At each free end of a conveyor section the chain enclosure is open, and fingers could reach the sprockets. Design the cover that shuts it; it must come off with a spanner when another section is joined on. Two per section, 240 a year.

Datum: the rail's inner face, at the rail's mid-depth. The enclosure runs from there 76.2 mm inward over the rail's full depth of 152.4 mm, and its 3 mm top sheet lies above that, on top of the rail. Its lower inner corner is a sheet bend with a 6 mm outside radius. Outward from the datum is the rail's end plate, 49 mm wide. It has 3/8 in bolt holes 36.5 mm out, at mid-depth and 54 mm above and below.

The cover, with its bolts, may stand 15 mm beyond the end. It sees only knocks from hands and boots, and it should fit either end of the bed.

Nothing here needs depth or stiffness of its own: the cover lies flat against the end plate and the edges of the enclosure, which back it up against a knock. So it is a flat laser-cut piece of 3 mm mild steel, 125.2 x 152.4 mm, covering the enclosure's opening, up to the underside of its top sheet, and the rail end together.

Two bolts are enough. I use the upper and lower holes of the end plate, 108 mm apart, which hold the sheet square and leave the middle one covered. The holes are 11.1 mm, to match the plate.

The lower inner corner has a 6 mm radius, so it follows the bend and leaves no point sticking out. The other three have 1 mm. The sheet has no folds, so turning it over makes it fit the other end.

The model, in OpenSCAD:

```openscad
// End cap.

$fn = 96;

INCH = 25.4;
RAIL_DEPTH = 6 * INCH;
RAIL_FLANGE = 49;
BOLT_HOLE = 11.1;
CORNER_R = 1;
BUTT_HOLE_X = 36.5;
BUTT_HOLE_PITCH = 54;
GUARD_T = 3;
BOX_WIDTH = 3 * INCH;

module corner(x, y, r) {
    translate([x - sign(x) * r, y - sign(y) * r])
        circle(r);
}

module outline() {
    difference() {
        hull() {
            corner(-BOX_WIDTH, -RAIL_DEPTH / 2, 2 * GUARD_T);
            corner(RAIL_FLANGE, -RAIL_DEPTH / 2, CORNER_R);
            corner(RAIL_FLANGE, RAIL_DEPTH / 2, CORNER_R);
            corner(-BOX_WIDTH, RAIL_DEPTH / 2, CORNER_R);
        }
        for (side = [-1, 1])
            translate([BUTT_HOLE_X, side * BUTT_HOLE_PITCH])
                circle(BOLT_HOLE / 2);
    }
}

linear_extrude(GUARD_T)
    outline();
```
